Between the four legs of a blast cabinet goes a shelf. It ties the legs together, so that the stand does not sway, and holds tools and a small power supply: 200 N, spread out. Its top is at 548 mm above the floor; take the middle of that top as origin. The legs are steel angles whose inner faces form a rectangle of 860 × 560 mm. Each has two level M6 slots, one per face, 14 mm below the shelf's top and 37.5 mm from the corner. A grit hopper comes down through the middle. At shelf height it measures 277 × 194 mm, long side along the 860, and it narrows downward. The shelf is fitted after the hopper, from below, over its mouth. The workshop is dry, with some grit about. 3,000 a year.

To stop the stand from swaying, the shelf must hold each leg in two directions. So it is a tray with all four edges folded down, and every corner takes one M6 screw through each of its two edges. It is laser cut from 1.2 mm DC01 steel, folded and powder coated.

The outside is 860 × 560 mm, flush with the legs' inner faces. The edges are 27 mm deep, which puts the screws near the middle, clear of the bend and 13 mm from the free edge. The holes are 7.5 mm.

The opening is 350 × 270 mm, 36 to 38 mm clear of the hopper on each side, which leaves room to lift the tray over it.

Spread out, 200 N puts about 100 N on each long side: 100 × 785 / 8 = 9,800 N·mm. The folded edge alone, with 1.2 × 27² / 6 = 146 mm³, would see 67 MPa. Soft steel yields at 140 or more.

The part in OpenSCAD (millimetres):

```openscad
// Shelf.

$fn = 96;

SHEET = 1.2;
HEAVY = 1.5;
BEND = 2 * SHEET;  // what a square bend takes off a panel's edge
FLANGE = 25;
CLEAR = 7.5;  // M6 clearance holes; they take up the scatter of the bends
HALF_W = 430;
HALF_D = 280;
LEG_BOLT = 39;
SHELF_ROW = 534;
SHELF_Z = 548;
SHELF_HOLE = [350, 270];
eps = 0.1;

// Section of a folded sheet's outer or inner skin, r its radius at the bends.
module skin(half, r, depth) {
    hull() {
        for (s = [-1, 1])
            translate([s * (half - BEND), -BEND])
                circle(r);
        translate([BEND - half - r, -depth])
            square([2 * (half - BEND + r), 1]);
    }
}

// A sheet with two opposite edges folded down, extruded along the bends.
module channel(half, length, depth) {
    linear_extrude(length, center = true)
        difference() {
            skin(half, BEND, depth);
            skin(half, BEND - SHEET, depth + eps);
        }
}

// A tray between the legs, its four edges folded down.
module pan(depth) {
    rotate([90, 0, 0])
        channel(HALF_W, 2 * (HALF_D - BEND), depth);
    rotate([90, 0, 90])
        channel(HALF_D, 2 * (HALF_W - BEND), depth);
}

// Each bore passes through two opposite flanges.
module bolt_holes() {
    translate([0, 0, SHELF_ROW - SHELF_Z])
        for (s = [-1, 1]) {
            translate([s * (HALF_W + HEAVY - LEG_BOLT), 0, 0])
                rotate([90, 0, 0])
                    cylinder(h = 2 * (HALF_D + eps), d = CLEAR, center = true);
            translate([0, s * (HALF_D + HEAVY - LEG_BOLT), 0])
                rotate([0, 90, 0])
                    cylinder(h = 2 * (HALF_W + eps), d = CLEAR, center = true);
        }
}

module cut_out(size, r, depth = 10) {
    linear_extrude(2 * depth, center = true)
        offset(r)
            square([size[0] - 2 * r, size[1] - 2 * r], center = true);
}

difference() {
    pan(FLANGE + 2);
    bolt_holes();
    cut_out(SHELF_HOLE, 8);
}
```
